Close the back of a refrigerated benchtop centrifuge with a part that also carries the condenser's fan, the mains inlet and an earth terminal. In mm from the rotor's axis (x) and the bench (z), it stands against a chassis flange with M4 threads at x -100, -20 and 100, z 51, covers an opening in the case that narrows from 235 wide at the foot to 228 at z 232, and has its top edge in a slot 2.2 wide that ends at z 242. The fan is 120 square with screws at 105 pitch, centred at (54, 120), and blows outward; the inlet's body of 27.1×47.1 sits at (-80, 200) and its catches grip an edge 1.5 thick, the M4 earth terminal is at (-45, 205), fingers must not reach the fan, and 3,000 are needed a year.

The back has to hold a mains inlet and be earthed, so it is sheet steel, DC01, to which one stud connects the earth lead. It is cut by laser in one flat piece, without a bend or a press die, and zinc-plated.

The inlet's catches set the thickness at 1.5 mm. At 244 mm wide, the sheet overlaps the case's opening by at least 4 mm a side. Three screws hold the foot. The top edge, at 240 mm, is held by the case's slot and needs none.

The fan's guard is cut into the same sheet, which saves a separate grille. Its 22 slots are 7 mm high with 3 mm bars between them, too narrow for a 12 mm test finger. They open about 6,460 of the 10,570 mm² inside a 58 mm radius, or 61%. The inlet's cut-out is 27.5 x 47.5 mm, 0.2 mm clear of its body all round.

CAD program (FreeCAD, mm):

```python
"""Rear panel."""

import math
import FreeCAD as App
import Part
from FreeCAD import Vector

SIDES = (1, -1)
CLEAR = 4.5
BACK = 266.5
BACK_T = 1.5
BACK_SCREWS = [Vector(x, BACK + BACK_T, 51) for x in (-100, -20, 100)]
CONDENSER_AT = (54, 216)
FAN_Z = 120
FAN_PITCH = 105
FAN = Vector(CONDENSER_AT[0], BACK, FAN_Z)
FAN_HOLES = [(s * FAN_PITCH / 2, t * FAN_PITCH / 2) for s in SIDES for t in SIDES]
INLET = Vector(-80, BACK + BACK_T, 200)
EARTH = Vector(-45, BACK, 205)


def rounded_box(width, depth, height, radius, corner):
    """A box with its four edges along y rounded."""
    box = Part.makeBox(width, depth, height, corner)
    edges = [e for e in box.Edges if e.BoundBox.XLength < 0.01 and e.BoundBox.ZLength < 0.01]
    return box.makeFillet(radius, edges)


def slot(x, z, length, width):
    """A cutter through the sheet for a slot along x, centred at (x, z)."""
    y = BACK - 1
    r = width / 2
    a = x - length / 2 + r
    b = x + length / 2 - r
    wire = Part.Wire([
        Part.LineSegment(Vector(a, y, z - r), Vector(b, y, z - r)).toShape(),
        Part.Arc(Vector(b, y, z - r), Vector(b + r, y, z), Vector(b, y, z + r)).toShape(),
        Part.LineSegment(Vector(b, y, z + r), Vector(a, y, z + r)).toShape(),
        Part.Arc(Vector(a, y, z + r), Vector(a - r, y, z), Vector(a, y, z - r)).toShape(),
    ])
    return Part.Face(wire).extrude(Vector(0, BACK_T + 2, 0))


def drill(shape, places, d, depth=6):
    """Holes through the sheet at these places of the shape."""
    return shape.cut([Part.makeCylinder(d / 2, 2 * depth, p - Vector(0, depth, 0), Vector(0, 1, 0))
                      for p in places])


panel = rounded_box(244, BACK_T, 199, 3, Vector(-122, BACK, 41))

# IEC 60320 C14 inlet with fuse and switch
panel = panel.cut(rounded_box(27.5, BACK_T + 2, 47.5, 1,
                              Vector(INLET.x - 27.5 / 2, BACK - 1, INLET.z - 47.5 / 2)))

guard = []
for row in range(-5, 6):  # the fan's guard
    length = round(math.sqrt(58 ** 2 - (abs(row) * 10 + 3) ** 2)) - 2
    for s in SIDES:
        guard.append(slot(FAN.x + s * (length / 2 + 2), FAN_Z + row * 10, length, 7))
panel = panel.cut(guard)

panel = drill(panel, BACK_SCREWS, CLEAR)
panel = drill(panel, [FAN + Vector(x, 0, z) for x, z in FAN_HOLES], 5.5)
panel = drill(panel, [EARTH], 4)

result = panel
Part.show(result)
```
